- Closes the box that houses a field robot's computer and radio, and keeps rain and hose water out.
- Datum: centre of the box, which is 304 x 240 mm outside with 5 mm corner radii.
- The box's flat rim has a 262 x 184 mm opening and carries a foam gasket, 3 mm thick when free.
- Eight bosses stand 2 mm above the rim, tapped M5 to 10 mm deep: (±105, ±104), (0, ±104), (±141, 0).
- Overhead, along both long edges, nuts and screw ends hang down to 4 mm above the bosses' faces.
- It carries no load but the gasket's push.
- 50 a year; opened for service.

With only 4 mm of height over the bosses, a flat plate is the natural answer. A folded rim or stiffening beads would gain little here, as no two neighbouring screws are more than about 110 mm apart.

I take 3 mm 5052 aluminium, laser-cut and powder-coated. It leaves 1 mm under the hanging screw ends. M5 x 10 screws reach 7 mm into the bosses and don't touch the bottom of the threads.

The outline repeats the box, 304 x 240 mm with 5 mm corners, so the gasket is covered and no edge stands out to catch. Eight 5.5 mm holes leave play for the welded rim's errors. The plate comes to rest on the bosses, which squeezes the foam by a third, however hard someone tightens the screws.

The part in build123d (millimetres):

```python
"""Enclosure lid."""

from build123d import *

LEFT, RIGHT = -1, 1
SIDES = (LEFT, RIGHT)
CLEAR = {3: 3.4, 4: 4.5, 5: 5.5, 6: 6.6, 8: 8.4, 10: 10.5}  # clearance hole for each screw
BOX = (304, 240, 106)
BOX_T = 2
BOX_R = 3
RIM_T = 3
BOX_LID_SCREWS = [(x, side * 104) for side in SIDES for x in (-105, 0, 105)] + [(side * 141, 0) for side in SIDES]
HIGH = (Align.CENTER, Align.CENTER, Align.MAX)


def drill(spots, d, depth=None, plane=Plane.XY):
    """Holes against the plane's normal: right through, or so deep."""
    with Locations(plane), Locations(*spots):
        Cylinder(d / 2, depth or 2000, align=HIGH if depth else Align.CENTER, mode=Mode.SUBTRACT)


def box_plan(inset=0):
    with BuildSketch() as plan:
        RectangleRounded(BOX[0] - 2 * inset, BOX[1] - 2 * inset, BOX_R + BOX_T - inset)
    return plan.sketch


with BuildPart() as lid:
    extrude(box_plan(), amount=RIM_T)
    drill(BOX_LID_SCREWS, CLEAR[5])

result = lid.part
```
